Please design the upper support of the breaker's opening spring. The spring hooks onto a yoke, an 18 mm round bar that hangs from two M8 x 70 screws. It is hooked on slack, and the screws then draw the yoke up by 42 mm.

The datum is the spring's axis at the height of the raised yoke's axis. The screws stand 14 mm to the left and right of it, each with a 16 mm washer under its head and a nut 6.8 mm high below your part. Yoke and screws come in as one unit from the front, into a finished frame.

Two upright plates of mild steel flank the spring, with faces 37 mm to the left and 57 mm to the right. The right one is 4 mm thick and may be slotted. A nut on the left plate comes down to 27 mm above the datum.

The pull is 390 N with the breaker open and 700 N closed, over 10,000 operations. We need 1,500 a year.

The yoke arrives with its screws already in it, so plain holes would not do. Two 9 mm slots, open to the front, let the screws slide in and hang by their heads.

The bridge is a flat bar, laser cut from 8 mm S235 and welded between the two plates. A tab 20 mm wide enters a slot in the right plate and locates it for welding. Its underside lies 18 mm above the datum: the yoke takes 9 mm and the nuts 6.8 mm, which leaves 2.2 mm. Its top, at 26 mm, passes under the nut on the left plate.

The slots weaken the front, so the bar reaches 24 mm behind the spring's axis and only 12 mm in front, enough to seat the washers. Behind a slot, 19.5 mm of width remains. Taken as simply supported, the bar sees 276 N × 43 mm = 11.9 N m at the right slot; over 19.5 × 8² / 6 = 208 mm³ that is 57 MPa. Powder coat protects it, but the screws' seats stay bare.

CAD program (build123d, mm):

```python
"""Spring bridge. The screws of the opening spring's yoke hang in its slots.

x runs to the right and y to the back from the spring's axis; z = 0 is the bridge's underside, 18 above the brief's datum.
"""

import math
from build123d import *

SIDES = (-1, 1)
SHEET = 3
CLEAR = {3: 3.4, 4: 4.5, 5: 5.5, 6: 6.6, 8: 9, 10: 11, 12: 13.5, 16: 17.5}
FRAME_X = 290
INNER_X = FRAME_X - SHEET
PLATE_T = 4
OUTER_PLATE_X = 191
OUTER_FACE = OUTER_PLATE_X + PLATE_T / 2
TAB_L = 20
TAB_H = 2.5
SPRING_X = 250
YOKE_SCREW_X = 14
BRIDGE_T = 8
BRIDGE_YS = (-12, 24)


def outline(points):
    """A closed outline through (u, v) or (u, v, corner radius); ("arc", (u, v)) bows the side that it stands in."""
    corners = []
    for k, point in enumerate(points):
        if point[0] == "arc":
            corners[-1][3] = Vector(*point[1])
            continue
        here = Vector(*point[:2])
        if len(point) < 3 or not point[2]:
            corners.append([here, None, here, None])
            continue
        a, b = [(Vector(*p[:2]) - here).normalized() for p in (points[k - 1], points[(k + 1) % len(points)])]
        half = math.acos(a.dot(b)) / 2
        leg = point[2] / math.tan(half)
        corners.append([here + a * leg, here + (a + b).normalized() * point[2] * (1 / math.sin(half) - 1), here + b * leg, None])
    with BuildSketch(mode=Mode.PRIVATE) as sketch:
        with BuildLine():
            for (start, middle, end, bow), following in zip(corners, corners[1:] + corners[:1]):
                if middle is not None:
                    ThreePointArc(start, middle, end)
                if bow is not None:
                    ThreePointArc(end, bow, following[0])
                elif (following[0] - end).length > 1e-6:
                    Line(end, following[0])
        make_face()
    return sketch.sketch


def between(u0, u1, v0, v1, radius=0):
    return outline([(u0, v0, radius), (u1, v0, radius), (u1, v1, radius), (u0, v1, radius)])


(front, back), end = BRIDGE_YS, SPRING_X - OUTER_FACE
with BuildPart() as bridge:
    with BuildSketch():
        add(between(SPRING_X - INNER_X, end, front, back))
        add(between(end, end + TAB_H, (front + back - TAB_L) / 2, (front + back + TAB_L) / 2))
        with Locations([(s * YOKE_SCREW_X, front) for s in SIDES]):
            SlotCenterToCenter(-2 * front, CLEAR[8], rotation=90, mode=Mode.SUBTRACT)
    extrude(amount=BRIDGE_T)

result = bridge.part
```
